The user sets a vacuum slit's width by turning this thimble with the fingers; one turn moves it 0.5 mm and the slit 0.2 mm, and the width must read to 0.02 mm at no more than 0.2 N m. Heights count from the housing's flat: a fixed barrel, 17 mm across and 19 mm high, has its scale zero at 3.3 mm, just above a 3 mm foot, and at zero width the thimble must come to rest on a bronze nut whose top is at 19.5 mm, so that the hand cannot press the slit's edges together. It turns with a steel screw whose 4.97 mm stem stands 7 mm above a 6 mm shoulder, level with the nut's top at zero, and has a notch for an M4 set screw 4 mm up; we make 60 units a year.

The stop at zero fixes the inside. With the edge on the scale's zero at 3.3 mm, the floor must touch the nut at 19.5 mm, so the bore is 16.2 mm deep. It is 17.4 mm wide and clears the barrel by 0.2 mm all round.

Twenty lines round the edge divide 0.2 mm into steps of 0.01 mm, twice as fine as asked. They stand about 3 mm apart, easy to read, and every fifth is longer. The skirt tapers from 22 to 19.5 mm, which brings the lines down close to the barrel's scale.

The head is 28 mm across, so even 0.2 N m needs only 0.2/0.014 ≈ 14 N at the rim. It also gives the M4 set screw a long thread. A 5 mm reamed hole in the floor centres the stem. Its 4.8 mm pilot leaves only 1 mm of metal under the top, and an ordinary drill's point, 1.4 mm long, would break through, so the pilot is finished with a flat-bottomed drill.

All this is round work, so it is turned from 6061-T6, engraved and anodised red.

The model, in FreeCAD:

```python
"""Thimble. z = 0 is its open edge, which at zero width stands 3.3 mm above the housing's flat; z points away from the housing."""

import math

import FreeCAD as App
import Part
from FreeCAD import Vector

REAM_STOCK, PILOT_OVER = 0.2, 1  # a reamed hole's pilot is so much narrower and deeper
TICK_TOOL = 1
TICK_DEPTH = 0.12
SCALE_ZERO = 3.3
NUT_H = 19.5
STEM_D = 5
NOTCH_AT = 4
THIMBLE_L, THIMBLE_D, HEAD_D, HEAD_L, SKIRT_D, SKIRT_L = 25.4, 22, 28, 8, 19.5, 7
THIMBLE_BORE, THIMBLE_DEPTH, STEM_HOLE = 17.4, NUT_H - SCALE_ZERO, 7.2
TICKS, TICK_LENGTHS = 20, (5, 2.5, 2.5, 2.5, 2.5)
THIMBLE_SET_Z = THIMBLE_DEPTH + NOTCH_AT
THIMBLE_SKIRT = [(SKIRT_D, 0), (THIMBLE_D, SKIRT_L), (THIMBLE_D, THIMBLE_L - HEAD_L), (HEAD_D - 1, THIMBLE_L - HEAD_L),
                 (HEAD_D, THIMBLE_L - HEAD_L + 0.5)]
THIMBLE_TOP = [(HEAD_D - 2, THIMBLE_L), (HEAD_D, THIMBLE_L - 1)]
ORIGIN, X, Z = Vector(0, 0, 0), Vector(1, 0, 0), Vector(0, 0, 1)


def turned(*corners):
    points = [Vector(d / 2, 0, z) for d, z in corners]
    return Part.Face(Part.makePolygon(points + points[:1])).revolve(ORIGIN, Z, 360)


def hole(d, depth, start, way):
    return Part.makeCylinder(d / 2, depth, start, way)


def reamed(d, depth, start, way):
    return [hole(d, depth, start, way),
            hole(round(d - REAM_STOCK, 1), depth + PILOT_OVER, start, way)]


def tick(start, end):
    """Engraves a line; start and end are the centres of its round ends."""
    way = end - start
    r, length = TICK_TOOL / 2, way.Length
    k = r * math.sqrt(0.5)
    profile = Part.Wire([
        Part.Arc(Vector(0, 0, -r), Vector(k, 0, -k), Vector(r, 0, 0)).toShape(),
        Part.LineSegment(Vector(r, 0, 0), Vector(r, 0, length)).toShape(),
        Part.Arc(Vector(r, 0, length), Vector(k, 0, length + k), Vector(0, 0, length + r)).toShape(),
        Part.LineSegment(Vector(0, 0, length + r), Vector(0, 0, -r)).toShape(),
    ])
    cutter = Part.Face(profile).revolve(ORIGIN, Z, 360)
    return cutter.transformed(App.Placement(start, App.Rotation(Z, way)).toMatrix())


TICK_UP = TICK_TOOL / 2 - TICK_DEPTH
THIMBLE_TICKS = [[Vector(SKIRT_D / 2 + TICK_UP + z * (THIMBLE_D - SKIRT_D) / 2 / SKIRT_L, 0, z) for z in (-0.5, end)] for end in TICK_LENGTHS]

thimble = turned((THIMBLE_BORE, 0), *THIMBLE_SKIRT, *THIMBLE_TOP[::-1], (0, THIMBLE_L), (0, THIMBLE_DEPTH), (THIMBLE_BORE, THIMBLE_DEPTH))
for cutter in reamed(STEM_D, STEM_HOLE, Vector(0, 0, THIMBLE_DEPTH), Z):
    thimble = thimble.cut(cutter)
thimble = thimble.cut(hole(4, HEAD_D, Vector(0, 0, THIMBLE_SET_Z), X))
for n in range(TICKS):
    cutter = tick(*THIMBLE_TICKS[n % len(TICK_LENGTHS)])
    thimble = thimble.cut(cutter.rotated(ORIGIN, Z, n * 360 / TICKS))

result = thimble.removeSplitter()
Part.show(result)
```
